The thumb of a prosthetic hand is swung by a worm wheel, and must give way at 1.2 N m when somebody forces it. This part is the shaft between wheel and thumb. Heights are along its axis, from the palm's deck.

- Below: a bronze bush, 4 mm bore, from -4.9 to 0.3, with a 9 mm thrust face on top. The palm's pocket round it has its floor at 0.7 outside a 6 mm radius.
- Wheel: bore 5.03 mm, from 2.05 to 5.05. It slips between your part below and a 15 mm washer above, 0.76 mm thick, whose hole has two flats 4.1 mm apart. A disc spring (0.9 mm high when pressed, 700 N) and an M5 nut, 2.7 mm high, follow.
- Thumb frame: starts at 9.5, with a hole 3.5 mm wide and 4.3 mm deep, and a 1.5 mm cross pin at 11.4.

Greased; 250 needed each year.

Everything here is round about one axis, so it is turned, from 42CrMo4 steel, and nickel-plated.

A collar 15 mm across and 1.05 mm thick matches the washer, so both of the wheel's faces slip on the same ring. With friction of 0.16 the torque is 700 N × 2 × 0.16 × 5.4 mm = 1.2 N m. The collar clears the pocket's floor by 0.3 mm. Below it a shoulder, 11 mm across, stands on the bush's thrust face, and a 3.97 mm journal runs in the bore.

Above the collar a 5 mm seat centres the wheel and carries the M5 thread. Two flats, 4 mm apart, begin 0.3 mm below the wheel's top, so the washer is keyed over its whole thickness. A slipping wheel then can't unscrew the nut.

The stub for the thumb frame is 3.47 mm thick. Its cross pin takes the slip torque as 1.2 N m / 3.47 mm = 350 N at each side.

The part in FreeCAD (millimetres):

```python
"""Spigot."""

import FreeCAD as App
import Part
from FreeCAD import Vector

X = Vector(1, 0, 0)
Z = Vector(0, 0, 1)
SIDES = (1, -1)
PLAY = 0.03
CROSS_PIN_D = 1.5
POST_Z = 9.5
JOURNAL_D = 4
THRUST_Z = 0.3
RWHEEL_Z = 2.05
RWHEEL_W = 3
SEAT_D = 5
STUB_D = 3.5
STUB_Z = 13.6
STUB_PIN_Z = 11.4
CLUTCH_D = 15
COLLAR_T = 1.05
WASHER_FLATS = 4


def turned(profile):
    """Revolves corners (radius, z) about z."""
    points = [Vector(r, 0, z) for r, z in profile]
    face = Part.Face(Part.makePolygon(points + points[:1]))
    return face.revolve(Vector(0, 0, 0), Z, 360)


CLUTCH_Z = RWHEEL_Z + RWHEEL_W
SPIGOT_PROFILE = [(0, -4.6), (1.7, -4.6), ((JOURNAL_D - PLAY) / 2, -4.3), ((JOURNAL_D - PLAY) / 2, THRUST_Z), (5.5, THRUST_Z), (5.5, RWHEEL_Z - COLLAR_T), (CLUTCH_D / 2, RWHEEL_Z - COLLAR_T),
                  (CLUTCH_D / 2, RWHEEL_Z), (SEAT_D / 2, RWHEEL_Z), (SEAT_D / 2, POST_Z - 0.5), (2, POST_Z), ((STUB_D - PLAY) / 2, POST_Z), ((STUB_D - PLAY) / 2, STUB_Z - 0.3), (1.4, STUB_Z), (0, STUB_Z)]
FLATS_Z = CLUTCH_Z - 0.3
SPIGOT_HOLE = Part.makeCylinder(CROSS_PIN_D / 2, STUB_D, Vector(STUB_D / 2, 0, STUB_PIN_Z), -X)  # for the pin that drives the thumb frame

spigot = turned(SPIGOT_PROFILE)
for s in SIDES:
    x0 = min(s * WASHER_FLATS / 2, s * 3)
    spigot = spigot.cut(Part.makeBox(3 - WASHER_FLATS / 2, 6, POST_Z - FLATS_Z, Vector(x0, -3, FLATS_Z)))
spigot = spigot.cut(SPIGOT_HOLE)

result = spigot
Part.show(result)
```
